Please design the door that closes a drone's battery tunnel against the sea. 6,000 a year.

Datum: centre of the tunnel's lower edge, y outward from its mouth, z up. The mouth is 90.6 mm wide below, 88.6 above and 57.5 high over its 2.5 mm wall; the upper corners have R5.5.

- Hinge: 2 mm pins at y 3, z -5.5. Hull lugs fill |x| 6.4 to 10.8 and 22 to 26.4, with 2.15 bores.
- Latch: 2 mm pins, fixed in the latch, at y 6.5, z 54.5. Its eyes start at |x| 23.
- Seal: a loop 1.3 wide and 3.4 high on the middle of the wall, to be squeezed to 2.4. It pushes back with about 100 N.
- Battery: rear face at y -4.4, held by a foam pad 64 x 12 x 3 at z 27, squeezed to 2.2.

Open, the door hangs at 180°. At 200° it meets hull stops at |x| 16.4, under a 50 N hand.

The seal's 100 N acts round the edge while hinge and latch hold only below and above, so the sides want to bow outward. Stiffness decides the material: glass-filled nylon, moulded. It softens when soaked, so the shape must help.

The plate is 3.8 mm thick and overlaps the mouth by 0.8. A lip, 4 mm deep, reaches into the tunnel with 0.5 of clearance, and a grid of 1.3 mm ribs ties it from side to side. Pockets between the ribs leave a 2.2 mm skin, so it doesn't sink in the mould.

The seal's groove is 2.2 wide and 2.2 deep. With the door 0.2 off the mouth, 2.4 remains for the seal. The foam pad lies in a recess cut into the ribs.

Two knuckles, 10.6 wide, leave 0.3 to each lug. Their straps run up the door's back, and land on the hull's stops when it is pushed too far. The pin holes are drilled in line after moulding: tight at the hinge, free at the latch.

The part in CadQuery (millimetres):

```python
"""Hatch. Here y counts from the drone's centre, and the tunnel's mouth lies at y = 97; x and z are the brief's."""

import math

import cadquery as cq

WALL = 2.2
BATTERY = (82.4, 153.6, 48.3)
BATTERY_Y, FLOOR_Z = -61, 2.8  # its front face and its underside
TUNNEL_W = 45.3
TUNNEL_H = 57.5
TUNNEL_R = 5.5
TUNNEL_WALL = 2.5
DOOR_Y, DOOR_T, HATCH_LAP = 97.2, 3.8, 0.8
HATCH_GROOVE = 2.2
LIP_H, RIB_T, RIB_R, RIBS_X, RIBS_Z = 4, 1.3, 0.6, (10, 20, 30), (-17, -11, -5, 0, 5, 11, 17)  # inside the hatch, from the pad's middle
HINGE = (100, -5.5)
KNUCKLE_R = 2.8
KNUCKLE_W = 10.6
STRAP_H = (18, 30)
HINGE_X = 22
LATCH_PIVOT = (103.5, 54.5)
LATCH_EYE = 2.3
LATCH_X = 23
PIN_D = 2
PIN_FREE = 2.15
EYE_W = 4.4
EYE_GAP = 0.3
BATTERY_PAD = (64, 12, 3)
PAD_AT = (BATTERY_Y + BATTERY[1] + 2.2, FLOOR_Z + BATTERY[2] / 2)


def tunnel_corners(inset):
    return (inset - TUNNEL_W, inset), (TUNNEL_W - inset, inset), (TUNNEL_W - 1 - inset, TUNNEL_H - inset), (inset + 1 - TUNNEL_W, TUNNEL_H - inset)


def tunnel_section(inset, y):
    """The battery tunnel's outline at y, moved inward. Its lower corners are nearly square."""
    corners = tunnel_corners(inset)
    sketch = cq.Sketch().polygon([*corners, corners[0]]).vertices(">Y").fillet(TUNNEL_R - inset).reset()
    return cq.Workplane("XZ", origin=(0, y, 0)).placeSketch(sketch)


def pin_way(at, d):
    """The hole for a pair of hinge pins, across the hatch."""
    return cq.Workplane("YZ", origin=(-TUNNEL_W, *at)).circle(d / 2).extrude(2 * TUNNEL_W)


def hatch_pockets():
    """The rooms between the hatch's ribs, from the lip's edge inward"""
    corners = tunnel_corners(TUNNEL_WALL + 2)
    plan = (
        cq.Sketch()
        .polygon([*corners, corners[0]])
        .push([(0, PAD_AT[1] + z) for z in RIBS_Z])
        .rect(2 * TUNNEL_W, RIB_T, mode="s")
        .reset()
        .push([(way * x, 0) for x in RIBS_X for way in (1, -1)])
        .rect(RIB_T, 2 * TUNNEL_H, mode="s")
        .reset()
        .vertices()
        .fillet(RIB_R + 0.2)
        .reset()
    )
    return (
        cq.Workplane(cq.Plane((0, DOOR_Y - LIP_H, 0), (-1, 0, 0), (0, 1, 0)))
        .placeSketch(plan)
        .extrude(LIP_H + DOOR_T - WALL, taper=1)
        .faces(">Y")
        .edges()
        .fillet(RIB_R)
    )


def make_hatch():
    back = DOOR_Y + DOOR_T
    hatch = tunnel_section(-HATCH_LAP, DOOR_Y).extrude(-DOOR_T).faces(">Y").edges().chamfer(0.6)
    groove = (
        tunnel_section(0.15, DOOR_Y)
        .extrude(-HATCH_GROOVE)
        .cut(tunnel_section(TUNNEL_WALL - 0.15, DOOR_Y).extrude(-HATCH_GROOVE))
    )
    lip = tunnel_section(TUNNEL_WALL + 0.5, DOOR_Y).extrude(LIP_H, taper=1)
    hatch = hatch.cut(groove).union(lip)

    # A grid of ribs from lip to lip holds the door's sides on the seal; the battery's pad lies in a recess, on three level ribs and all six upright ones
    pad_w, pad_h = BATTERY_PAD[0] + 1, BATTERY_PAD[1] + 1
    flare = 2 * LIP_H * math.tan(math.radians(2))
    recess = (
        cq.Workplane("XZ", origin=(0, *PAD_AT))
        .rect(pad_w, pad_h)
        .workplane(offset=LIP_H)
        .rect(pad_w + flare, pad_h + flare)
        .loft(ruled=True)
    )
    hatch = hatch.cut(hatch_pockets()).cut(recess)

    # Knuckles, with a strap that bridges the seal's groove and lands on one of the hull's stops
    knuckle = (
        cq.Workplane("YZ", origin=(HINGE_X - EYE_GAP - KNUCKLE_W, *HINGE))
        .moveTo(-KNUCKLE_R, 0)
        .threePointArc((0, -KNUCKLE_R), (KNUCKLE_R, 0))
        .lineTo(KNUCKLE_R, STRAP_H[0])
        .lineTo(back - HINGE[0], STRAP_H[1])
        .lineTo(0, STRAP_H[1])
        .lineTo(0, 5.4)
        .lineTo(-KNUCKLE_R, 5.4)
        .close()
        .extrude(KNUCKLE_W)
    )
    eye = (
        cq.Workplane("YZ", origin=(LATCH_X - EYE_GAP - EYE_W, *LATCH_PIVOT))
        .moveTo(0, -LATCH_EYE)
        .threePointArc((LATCH_EYE, 0), (0, LATCH_EYE))
        .lineTo(back - 1 - LATCH_PIVOT[0], LATCH_EYE)
        .lineTo(back - 1 - LATCH_PIVOT[0], -LATCH_EYE)
        .close()
        .extrude(EYE_W)
    )
    for part in (knuckle, eye):
        hatch = hatch.union(part).union(part.mirror("YZ"))

    return hatch.cut(pin_way(HINGE, PIN_D)).cut(pin_way(LATCH_PIVOT, PIN_FREE))


result = make_hatch()
```
